- **Job:** the foot of a small demonstration compass. It holds a slender column upright on a bench, and a teacher steadies it by its edge.
- **Datum:** the bench plane and the column's vertical axis.
- **On top:** a washer, 10 mm across and 0.5 mm thick, lies flat at 10 mm height, centred on the axis. The column stands on it.
- **From below:** an M3 × 8 screw on the axis, with a head 5.6 mm across and 2.4 mm high. It must reach at least 5 mm past the washer, and its head must stay 2 mm or more off the bench.
- **Load:** 10.4 g above this part, with its centre of mass 41 mm above the bench. The whole must fall back upright from a 30° lean.
- **Limits:** 50 mm across, 18 g, non-magnetic.
- **Number:** 10,000 a year. Piece cost matters most; modest press tools are affordable.

The column's load sits high, so the foot needs width more than mass. A solid aluminium disc of 45 × 10 mm would weigh 43 g against the 18 g allowed. I make it a cup, open below, which weighs about 10.6 g. The combined centre of mass is then 24 mm up, and the stand tips at atan(22.5 / 24) = 43°.

The material is aluminium 5052-H32, non-magnetic and ductile enough to draw. A blanked disc is drawn, restruck to its corner radius, trimmed and powder coated gloss black. At this volume the press tools should cost less than turning each foot from bar.

Drawing asks for one wall thickness, 1.52 mm, and a rounded corner: 3.1 mm outside leaves 1.58 mm inside. The flat top seats the washer, with a 3.4 mm clearance hole for the screw. The screw reaches 8 − 1.52 − 0.5 = 6 mm past the washer, and its head stays 6 mm above the bench.

The model, in CadQuery:

```python
"""Base."""

import cadquery as cq

BASE_D = 45
BASE_H = 10
BASE_R = 3.1  # leaves one thickness of radius inside
BASE_T = 1.52
BASE_HOLE = 3.4  # M3 clearance

result = (
    cq.Workplane("XY")
    .circle(BASE_D / 2)
    .extrude(BASE_H)
    .edges(">Z")
    .fillet(BASE_R)
    .faces("<Z")
    .shell(-BASE_T)
    .faces(">Z")
    .workplane(origin=(0, 0, BASE_H))
    .hole(BASE_HOLE)
)
```
